Inside a thumb-sized gearbox this shaft passes torque from a 25-tooth wheel, which it carries, to a second gear of 38 teeth at 7.05 mm centres, or in one variant 26 teeth at 5.25; all teeth are module 0.3, and both wheels are shifted in by 0.45 module. Two bronze bearings of 2 mm bore, 1.5 long, face each other 4.1 apart; from the lower face the second gear lies at 0.3 to 2.5 mm, or in the variant at 0.2 to 2.4, and the 25-tooth wheel at 2.7 to 3.9. It runs in grease at about 15,000 rpm with up to 45 mN·m for 0.3 s, the wheel has to go on over one journal, and we need 1,800 a year.

Both centre distances leave nine teeth for this shaft. So few teeth would be badly undercut, so they are shifted out by 0.45 module, matching the wheels. Their tips are turned down slightly to 3.51 mm to keep a land.

Pinion and shaft are one piece; a bore through a root circle of 2.22 would leave almost no wall. The blank is turned from 420 stainless, hobbed and hardened, and the journals are ground to 1.97. Being smaller than the root circle, they let the hob run out.

The wheel needs a drive but has no room for a key. The same nine teeth run on for 1.2 mm, turned down to 3.0, and form a spline. The wheel slides over the journal onto it, stops at the step and is bonded.

The pinion is 2.65 long and overlaps the 2.2 gear at both ends. The toothed length of 3.85 leaves 0.25 of float between the bearings.

The part in CadQuery (millimetres):

```python
"""Lay shaft. The lower bearing's face, from which the brief measures, lies at z = -43.5, and the wheel's end is up."""

import math
import cadquery as cq

PIN_PLAY = 0.03
GEAR_MODULE, GEAR_SHIFT, BACKLASH, TOPPING = 0.3, 0.45, 0.015, 0.03  # the pinions are topped, so that their tips keep a land
FIRST_TOP, FIRST_WIDTH = -39.6, 1.2
SECOND_PINION = 9
LAY_D = 2
LAY_BUSH_L = 1.5
SPLINE_D = 3
HOUSING_L = 39
SPIGOT_L = 0.4
POCKET_FLOOR = -43.5


def tip_radius(teeth, shift):
    return GEAR_MODULE * (teeth / 2 + 1 + shift) - TOPPING * (shift > 0)


def gear(teeth, shift, low, high, top=None):
    """Involute teeth of 20 degrees, with a tooth on +x, from z = low to high. top: the radius to which they are turned down."""
    pitch, angle = GEAR_MODULE * teeth / 2, math.radians(20)
    base, tip = pitch * math.cos(angle), top or tip_radius(teeth, shift)
    root = pitch - (1.25 - shift) * GEAR_MODULE
    thick = GEAR_MODULE * (math.pi / 2 + 2 * shift * math.tan(angle)) - BACKLASH
    middle, step = (base + tip) / 2, 2 * math.pi / teeth

    def roll(r):
        return math.tan(math.acos(base / r)) - math.acos(base / r)

    def half(r):
        return thick / (2 * pitch) + roll(pitch) - roll(max(r, base))

    def at(r, a):
        return r * math.cos(a), r * math.sin(a)

    outline = cq.Workplane("XY", origin=(0, 0, low)).moveTo(*at(root, -half(root)))
    for a in (k * step for k in range(teeth)):
        outline = (
            outline.lineTo(*at(base, a - half(base)))
            .threePointArc(at(middle, a - half(middle)), at(tip, a - half(tip)))
            .lineTo(*at(tip, a + half(tip)))
            .threePointArc(at(middle, a + half(middle)), at(base, a + half(base)))
            .lineTo(*at(root, a + half(root)))
            .lineTo(*at(root, a + step - half(root)))
        )
    return outline.close().extrude(high - low)


LAY_ENDS, LAY_TEETH = (POCKET_FLOOR - LAY_BUSH_L + 0.1, -HOUSING_L - SPIGOT_L + LAY_BUSH_L - 0.1), (POCKET_FLOOR + 0.05, FIRST_TOP - FIRST_WIDTH)
LAY_R = (LAY_D - PIN_PLAY) / 2
LAY_PROFILE = [(0, LAY_ENDS[0]), (LAY_R - 0.15, LAY_ENDS[0]), (LAY_R, LAY_ENDS[0] + 0.15), (LAY_R, LAY_ENDS[1] - 0.15), (LAY_R - 0.15, LAY_ENDS[1]),
               (0, LAY_ENDS[1])]

result = (
    cq.Workplane("XZ")
    .polyline(LAY_PROFILE)
    .close()
    .revolve(360, (0, 0, 0), (0, 1, 0))
    .union(gear(SECOND_PINION, GEAR_SHIFT, *LAY_TEETH))
    .union(gear(SECOND_PINION, GEAR_SHIFT, LAY_TEETH[1], FIRST_TOP, SPLINE_D / 2))
)
```
